- Carries a camera on a tripod clamp. Datum: centre of the underside, x across, y along, in mm.
- Clamp: 38 ±0.2 dovetail, 45° flanks; jaw lips rise 4.5 above a flat floor.
- Two 1/4-20 screws enter from below, then run free on necks 4.8 × 4.4, at y ±22 to ±37, or x ±2.2 at y ±49 and ±57.5. A 3/8-16 screw spins at the centre on a 7.7 × 4.4 neck. None may drop out.
- Heads: 4 high, 12 and 14 across; folded rings reach 9.5 from the axis.
- Ten oval pads, 20 × 10 × 1.5, 0.7 proud: lengthwise at x 12.5, y 62, 28.5, −5, −38.5; crosswise at (7.5, −67); repeated after half a turn.
- M3 × 4 stop screws at y ±70, heads 5.5 × 3, standing 2 below the underside.
- Pull: 1,200 N a screw. Rain, salt; black.
- 10,000 a year, at most 85 g.

The heads and rings must disappear into the underside, so I start with a pocket 25 mm wide and 5 mm deep. A 4 mm web stays above it: the 4.4 mm necks then run with 0.4 mm of end play. Slots 5.1 mm wide pass the necks but hold back the 6.35 mm threads, and one end of each is tapped to let the screw in.

The pocket is 134.5 mm long, which leaves solid ends for the stop screws. Their heads sit in a channel 1 mm deep, so 2 mm shows. Pad seats are 0.8 mm deep, with 0.2 mm of play all round.

The material is 6061-T6: strong enough for the web, light, and even under black anodising. I saw it from extruded bar and mill both flanks in one setting, since an extrusion alone won't hold ±0.2 mm. The groove opens to 5 mm above the underside, clear of the jaw lips.

The model, in FreeCAD:

```python
"""Plate."""

import FreeCAD as App
import Part
from FreeCAD import Vector

LENGTH, WIDTH, THICK = 150, 38, 9
CORNER_R, EDGE_BREAK = 5, 0.5
GROOVE_TOP, GROOVE_DEPTH = 5, 4  # Arca-type dovetail: 38 wide, flanks at 45 degrees
FOOT_CHAMFER = 0.8  # along the dovetail's lower edges
CHANNEL_W, CHANNEL_DEPTH = 6.5, 1  # runs from each end into the pocket
WEB = 4  # metal left over the pocket
POCKET_L, POCKET_W, POCKET_R = 134.5, 25, 6  # a ring folds flat at any angle in every slot
SLOT_W, SLOT_BREAK = 5.1, 0.3
SLOT_IN, SLOT_OUT = 22, 37  # tapped at the inner end
CROSS_YS, CROSS_X = (-57.5, -49, 49, 57.5), 2.2
SINK = 0.1  # countersinks, beyond the thread
STOP_Y = 70
STOP_TAP_DEPTH, STOP_DRILL_DEPTH = 5.5, 6.3  # the tap's lead passes the screw's tip; flat bottom
SMALL_D = 6.35
LARGE_D = 9.525
STOP_D = 3
STOP_DRILL = 2.5
PAD_L = 20
PAD_W = 10
SEAT_DEPTH, SEAT_PLAY = 0.8, 0.2
PAD_X, PAD_Y, PAD_PITCH, PADS_A_SIDE = 12.5, 62, 33.5, 4
END_PAD_X, END_PAD_Y = 7.5, 67
POCKET_DEPTH = THICK - WEB
TAPPED_ENDS = [(0, -SLOT_IN), (0, SLOT_IN)] + [(CROSS_X, y) for y in CROSS_YS]
PADS = [(s * PAD_X, s * (PAD_Y - i * PAD_PITCH), 90) for s in (1, -1) for i in range(PADS_A_SIDE)]
PADS += [(s * END_PAD_X, -s * END_PAD_Y, 0) for s in (1, -1)]

UP, DOWN = Vector(0, 0, 1), Vector(0, 0, -1)


def level_edges(shape):
    return [e for e in shape.Edges if e.BoundBox.ZLength < 0.1]


def upright_edges(shape):
    return [e for e in shape.Edges if e.BoundBox.ZLength > 0.1]


def prism(points):
    """Extrude a closed (x, z) outline over the plate's length."""
    corners = [Vector(x, -LENGTH / 2, z) for x, z in points + points[:1]]
    return Part.Face(Part.makePolygon(corners)).extrude(Vector(0, LENGTH, 0))


def slot(length, width, depth, x, y, angle):
    """Slot of the given overall length, sunk from the top face."""
    r, h = width / 2, (length - width) / 2
    outline = Part.Wire(
        [
            Part.LineSegment(Vector(-h, -r, 0), Vector(h, -r, 0)).toShape(),
            Part.Arc(Vector(h, -r, 0), Vector(h + r, 0, 0), Vector(h, r, 0)).toShape(),
            Part.LineSegment(Vector(h, r, 0), Vector(-h, r, 0)).toShape(),
            Part.Arc(Vector(-h, r, 0), Vector(-h - r, 0, 0), Vector(-h, -r, 0)).toShape(),
        ]
    )
    solid = Part.Face(outline).extrude(Vector(0, 0, depth))
    return solid.rotated(Vector(0, 0, 0), UP, angle).translated(Vector(x, y, THICK - depth))


def countersink(diameter, x, y, z, direction):
    return Part.makeCone(diameter / 2 + SINK, diameter / 2, SINK, Vector(x, y, z), direction)


side, root = WIDTH / 2, WIDTH / 2 - GROOVE_DEPTH
plate = Part.makeBox(WIDTH, LENGTH, THICK, Vector(-WIDTH / 2, -LENGTH / 2, 0))
plate = plate.makeFillet(CORNER_R, upright_edges(plate))
plate = plate.makeChamfer(EDGE_BREAK, level_edges(plate))

# Dovetail grooves and the channel that seats the stop screws
grooves = [
    prism([(root, GROOVE_TOP), (side, GROOVE_TOP - GROOVE_DEPTH), (side, GROOVE_TOP)]),
    prism([(side - FOOT_CHAMFER, 0), (side, 0), (side, FOOT_CHAMFER)]),
]
grooves += [g.mirror(Vector(0, 0, 0), Vector(1, 0, 0)) for g in grooves]
channel = Part.makeBox(
    CHANNEL_W, LENGTH, CHANNEL_DEPTH, Vector(-CHANNEL_W / 2, -LENGTH / 2, 0)
)
plate = plate.cut(grooves).cut(channel)

# Pocket for the screw heads
pocket = Part.makeBox(
    POCKET_W, POCKET_L, POCKET_DEPTH, Vector(-POCKET_W / 2, -POCKET_L / 2, 0)
)
pocket = pocket.makeFillet(POCKET_R, upright_edges(pocket))
plate = plate.cut(pocket)

# Screw slots
slots = [
    slot(SLOT_OUT - SLOT_IN + SLOT_W, SLOT_W, WEB, 0, s * (SLOT_IN + SLOT_OUT) / 2, 90)
    for s in (-1, 1)
]
slots += [slot(2 * CROSS_X + SLOT_W, SLOT_W, WEB, 0, y, 0) for y in CROSS_YS]
plate = plate.cut(slots).removeSplitter()
slot_zone = App.BoundBox(
    -POCKET_W / 4, -62, POCKET_DEPTH - 0.1, POCKET_W / 4, 62, THICK + 0.1
)
plate = plate.makeChamfer(
    SLOT_BREAK, [e for e in level_edges(plate) if slot_zone.isInside(e.BoundBox)]
)

# Tapped slot ends and centre hole, countersunk on top and in the pocket, where the screws are started
for x, y, diameter in [(x, y, SMALL_D) for x, y in TAPPED_ENDS] + [(0, 0, LARGE_D)]:
    hole = Part.makeCylinder(diameter / 2, WEB, Vector(x, y, POCKET_DEPTH))
    hole = hole.multiFuse(
        [
            countersink(diameter, x, y, THICK, DOWN),
            countersink(diameter, x, y, POCKET_DEPTH, UP),
        ]
    )
    plate = plate.cut(hole)

# Seats of the pads
plate = plate.cut(
    [
        slot(PAD_L + 2 * SEAT_PLAY, PAD_W + 2 * SEAT_PLAY, SEAT_DEPTH, x, y, angle)
        for x, y, angle in PADS
    ]
)

# Blind tapped holes of the stop screws
for y in (-STOP_Y, STOP_Y):
    start = Vector(0, y, CHANNEL_DEPTH)
    hole = Part.makeCylinder(STOP_D / 2, STOP_TAP_DEPTH, start)
    hole = hole.multiFuse(
        [
            countersink(STOP_D, 0, y, CHANNEL_DEPTH, UP),
            Part.makeCylinder(STOP_DRILL / 2, STOP_DRILL_DEPTH, start),
        ]
    )
    plate = plate.cut(hole)

result = plate.removeSplitter()
Part.show(result)
```
